- Protects two delicate optical units from touch and from the housing's lid during and after assembly.
- Datum: x from the units' front end, y from mid-plane, z from the metal carrier on which they stand.
- Units: each 6.8 long, 5 wide, 1.4 high, centred at y ±3.
- Carrier: extends to |y| 6.
- Fibre ribbons enter at the front, 1.1 wide at y ±3, z 0.7.
- Flexible leads leave at the rear at z 1.0; from x 6.8 they spread sideways to |y| 7.1.
- Housing lid: z 1.95.
- No working load; case 0 to 70 °C.
- 50,000 a year; fitted from above, after the fibres.

Between the units' tops and the lid there is 0.55 mm, and beside them 0.5 mm of carrier is left to stand on. Only thin sheet fits, so the cover is a channel of 0.2 mm stainless steel 304 from a progressive die.

Its top is at z 1.75. That leaves 0.15 mm above the units and 0.2 mm below the lid. The legs stand at |y| 5.65 to 5.85, clear of the units by 0.15 mm and inside the carrier's edge, where they are glued.

Both ends are open, so ribbons and leads pass without cut-outs and the part can come straight down over them. It is 6.4 mm long and stops before the leads spread sideways. The inner bend radius equals the sheet's thickness.

CAD program (OpenSCAD, mm):

```openscad
// Optics cover. Here z 0 is the cover's top; the carrier, the brief's z 0, lies at z -1.75.

$fn = 96;
eps = 0.01;

HEIGHT = 8.5;
SINK_Z = 2.9;  // the housing's underside, in the housing's own heights
LABEL_Z = SINK_Z + HEIGHT;
SEAM = 10.1;
CARD_T = 1;
CARD_Z = LABEL_Z - 2.25 - CARD_T;
OPTIC_Y = 3;
OPTIC_W = 5;
HOOD_T = 0.2;
HOOD_L = 6.4;
HOOD_TOP = SEAM - 0.2;
HOOD_Y = OPTIC_Y + OPTIC_W / 2 + 0.15 + HOOD_T / 2;
HOOD_H = HOOD_TOP - CARD_Z;  // its legs stand on the carrier

// The section of a block with its two top corners rounded.
module rounded_section(width, height, radius) {
    hull() {
        translate([-width / 2, 0])
            square([width, height - radius]);
        for (side = [-1, 1])
            translate([side * (width / 2 - radius), height - radius])
                circle(r = radius);
    }
}

module hood() {
    translate([0, 0, -HOOD_H])
        rotate([90, 0, 90])
            linear_extrude(height = HOOD_L)
                difference() {
                    rounded_section(2 * HOOD_Y + HOOD_T, HOOD_H, 2 * HOOD_T);
                    translate([0, -eps])
                        rounded_section(2 * HOOD_Y - HOOD_T, HOOD_H - HOOD_T + eps, HOOD_T);
                }
}

hood();
```
